A robot's forearm rolls on one crossed-roller bearing, 30 × 41 × 5 mm. This part holds the bearing's inner ring to the elbow and takes the output of the roll servo. The datum is the elbow's face that the ring rests on. That side has a 10 mm centre bore, four M3 threads on a 22 mm circle and, turned 45° from them, four 4.3 mm access holes on a 16 mm circle. The servo's output face is 6.5 mm out. It is 20.5 mm across, with a 7 mm recess 1.5 mm deep and eight M2 threads on a 16 mm circle. The outer ring's retainer turns round the part between 5 and 6.5 mm, with a 38 mm hole. The forearm can bend the joint with 10.6 N m when the elbow stalls, and the servo itself stalls at 4.1 N m. Five a year, indoors.

The inner ring must be clamped without play, because this single bearing takes the forearm's whole moment. The part is turned from 6061 so that journal and both spigots share one axis.

The 30.01 mm journal begins 0.15 mm above the elbow's face. Its 33 mm flange, 1.5 mm thick, therefore presses on the ring before the hub can bottom. The flange ends level with the retainer and has 2.5 mm of room inside it.

Four M3 screws pull the hub down. With 10.6 N m of bending, a pair 22 mm apart sees about 480 N, well within an M3's preload. Their heads are countersunk, since the servo's output lies partly over them and needs a flat seat.

The servo is fastened from behind: M2 screws pass through 2.4 mm holes, with their heads reached through the elbow's access holes. A 9.96 mm spigot centres the hub on the elbow, and a 6.96 mm one centres the servo.

CAD program (CadQuery, mm):

```python
"""Roll hub. X runs out toward the servo; the elbow's face, the datum, lies at x = 32.15."""

import math
import cadquery as cq

THIN_SHEET = 1.5
LEAD_IN = 0.3
SLIDE_FIT = 0.04  # taken off a spigot
BEARING_FIT = 0.01  # a k5 seat under an inner ring, a K7 bore round an outer one
CLEARANCE = {2: 2.4, 3: 3.4}
ISO10642_HEAD_D = 6.72  # M3
HORN_PILOT = 7
HORN_CIRCLE = 16
PILOT_H = 2
HUB_D, RING_BEARING_W = 30, 5  # CRB3005: bore, width
RING_X = 31
RING_T = 6
RING_NIP = 0.15
HUB_LAND = 33
HUB_PILOT = 10
RING_FACE = RING_X + RING_T
RETAINER_X = RING_FACE + RING_NIP
RING_BEARING_X, HUB_FACE = RETAINER_X - RING_BEARING_W, RETAINER_X + THIN_SHEET
HUB_BACK = RING_BEARING_X + RING_NIP
HUB_SCREW_CIRCLE = 22


def spigot(d, x0, x1):
    """Profile of a pilot from its shoulder at x0 to its chamfered end at x1."""
    r, edge = (d - SLIDE_FIT) / 2, math.copysign(LEAD_IN, x1 - x0)
    return [(x0, r), (x1 - edge, r), (x1, r - LEAD_IN), (x1, 0)]


HUB_R = (HUB_D + BEARING_FIT) / 2
HUB_PROFILE = [  # (x, radius)
    *spigot(HORN_PILOT, HUB_FACE, HUB_FACE + 1.2)[::-1],
    (HUB_FACE, HUB_LAND / 2),
    (RETAINER_X, HUB_LAND / 2),
    (RETAINER_X, HUB_R),
    (HUB_BACK + LEAD_IN, HUB_R),
    (HUB_BACK, HUB_R - LEAD_IN),
    *spigot(HUB_PILOT, HUB_BACK, HUB_BACK - PILOT_H),
]

hub = cq.Workplane("XY").polyline(HUB_PROFILE).close().revolve(360, (0, 0, 0), (1, 0, 0))

result = (
    hub.copyWorkplane(cq.Workplane("YZ", origin=(HUB_FACE, 0, 0)))
    .polarArray(HUB_SCREW_CIRCLE / 2, 0, 360, 4)
    .cskHole(CLEARANCE[3], ISO10642_HEAD_D, 90)
    # driven through the elbow's access holes before the elbow servo goes in
    .copyWorkplane(cq.Workplane("YZ", origin=(HUB_FACE, 0, 0)))
    .polarArray(HORN_CIRCLE / 2, 45, 360, 4)
    .hole(CLEARANCE[2])
)
```
